We need the fixed outer ring of a very flat robot gear, carrying the outer race of its output bearing. Take the face on the flexspline's brim as datum, heights toward the output.

The bearing has 38 crossed rollers, 4 mm in diameter and 3.6 mm long, on a 49 mm pitch circle at 5 mm height. The inner ring is one piece, 48 mm outside, so the rollers must still find a way in. The brim below has a ground pilot of 68.37 mm, 1.3 mm deep, and a thin diaphragm inside 55 mm that moves and must not be touched. Oil-tight contact with the brim is needed.

On a 64 mm circle, eight M3 robot screws pass through from 0°, every 45°. Four M2 screws come up through the 2 mm brim from 22.5°, every 90°. A 48 × 58 × 3.5 mm lip seal closes the output side. Stay within 80 mm diameter and 15 mm height. The tilting moment is 37 N m. Yearly need: 10,000.

A tilting moment of 37 N m puts 4 × 37/(0.0245 × 38 × sin 45°) = 225 N on the worst roller, so the race needs hard steel. I cut it straight into a forged and turned 100Cr6 ring, induction harden it and grind it. A relief in the V's root lets the wheel run out.

The rollers enter through a 6 mm radial hole, since one tilted at 45° spans at most 5.4 mm. The hole lies at 67.5°, midway between two robot screws and away from the M2 threads. A 2 mm hole crosses it for a pin to hold the closing plug.

A skirt with a 68.4 mm bore drops 1.2 mm over the pilot and centres the brim. It stops 0.1 mm short, so the brim seats on its face. Inside 55 mm the underside slopes away by 0.5 mm, clear of the diaphragm. An O-ring groove at 57.5 mm seals the joint. The ring is 70 mm across and 13.5 mm high above the datum.

CAD program (OpenSCAD, mm):

```openscad
// Flat 14 outer ring.

$fn = 96;
RING_FN = 192;  // for the ring's large radii
eps = 0.01;

RACE_GAP = 0.5;  // from the rollers' pitch circle to each ring
ROLLER_PLAY = 0.0;  // in the V: the rollers are picked from graded ones, to a light preload
RELIEF_W = 1;  // the groove in a V's root, where the grinding wheel runs out
RELIEF_DEPTH = 0.2;
SEAL_SINK = 0.3;  // a lip seal lies this far under the face
EDGE = 0.5;  // chamfers
FINE = 0.3;
SLIGHT = 0.2;
PITCH = 0.4;  // ISO 261, M2
CORE = 1.6;  // tap drill, M2
CLEAR = 3.4;  // ISO 273, medium, M3

d = 70;
height = 13.5;
brim = 2;
brim_d = 55;
pilot_d = 68.4;

// A crossed roller race: a square standing on its corner, which reaches so far from its middle
race_r = 49 / 2;
race_z = 5;
roller = 4;
reach = (roller + ROLLER_PLAY) / sqrt(2);

seal_d = 58;
seal_w = 3.5;

// O-ring groove against the brim
brim_ring_r = 57.5 / 2;
brim_ring_width = 1.5;
brim_ring_depth = 0.75;

mounts_r = 64 / 2;
mounts_count = 8;

brim_screws_r = 64 / 2;
brim_screws_count = 4;
brim_screws_size = 2;
brim_screws_start = 22.5;
brim_screws_length = 6;

plug_d = 6;
plug_at = 67.5;
pin_r = 32;
pin_d = 2;
pin = 10;

SKIRT = 1.2;
BRIM_RELIEF = 0.5;  // an outer ring slopes this far away from the diaphragm

// How deep the thread is tapped for screws that pass through the brim
thread_depth = brim_screws_length - brim + 2 * PITCH;


// Corners of the raceway from above to below, with the relief in its root
function vee() =
    let (mouth = race_r + RACE_GAP, root = race_r + reach)
    [
        [mouth, race_z + reach - RACE_GAP],
        [root - RELIEF_W / 2, race_z + RELIEF_W / 2],
        [root + RELIEF_DEPTH, race_z + RELIEF_W / 2],
        [root + RELIEF_DEPTH, race_z - RELIEF_W / 2],
        [root - RELIEF_W / 2, race_z - RELIEF_W / 2],
        [mouth, race_z - reach + RACE_GAP]
    ];

// Places its children on a bolt circle
module on(r, count, start = 0) {
    for (k = [0 : count - 1])
        rotate([0, 0, start + 360 * k / count])
            translate([r, 0, 0])
                children();
}

// A blind tapped hole, down from z = 0: the thread at its major diameter, and the tap drill's hole beyond
module tapped(size, depth) {
    core = CORE / 2;
    floor_z = -(depth + 3 * PITCH);
    rotate_extrude()
        polygon([
            [0, eps], [size / 2, eps], [size / 2, -depth], [core, -depth],
            [core, floor_z], [0, floor_z - core * tan(20)]
        ]);
}

// The hole that the rollers go in by, and the spring pin's hole across it
module filling_hole() {
    rotate([0, 0, plug_at]) {
        translate([race_r - 1, 0, race_z])
            rotate([0, 90, 0])
                cylinder(d = plug_d, h = plug_d * 2 + 1);
        translate([pin_r, 0, -eps])
            cylinder(d = pin_d, h = pin + 1 + eps);
        // lead-in for the plug's O-ring
        translate([d / 2 - EDGE, 0, race_z])
            rotate([0, 90, 0])
                cylinder(r1 = plug_d / 2, r2 = plug_d / 2 + EDGE + eps, h = EDGE + eps);
    }
}

module outer_ring_section() {
    bore = race_r + RACE_GAP;
    seat = height - seal_w - SEAL_SINK;
    difference() {
        polygon(concat(
            [
                [bore, BRIM_RELIEF],
                [brim_d / 2, 0],
                [pilot_d / 2, 0],
                [pilot_d / 2, -SKIRT + FINE], [pilot_d / 2 + FINE, -SKIRT],
                [d / 2 - SLIGHT, -SKIRT], [d / 2, -SKIRT + SLIGHT],
                [d / 2, height - EDGE], [d / 2 - EDGE, height],
                [seal_d / 2 + FINE, height], [seal_d / 2, height - FINE]
            ],
            [for (a = [0 : 7.5 : 90])
                [seal_d / 2 - EDGE + EDGE * cos(a), seat + EDGE - EDGE * sin(a)]],
            [[bore, seat]],
            vee()
        ));
        // O-ring groove against the brim
        translate([brim_ring_r - brim_ring_width / 2, -eps])
            square([brim_ring_width, brim_ring_depth + eps]);
    }
}

difference() {
    rotate_extrude($fn = RING_FN)
        outer_ring_section();
    on(mounts_r, mounts_count)
        translate([0, 0, -SKIRT - 1])
            cylinder(d = CLEAR, h = height + SKIRT + 2);
    on(brim_screws_r, brim_screws_count, brim_screws_start)
        rotate([180, 0, 0])
            tapped(brim_screws_size, thread_depth);
    // a flat unit's spline ring is too thin for the plug, so it sits here
    filling_hole();
}
```
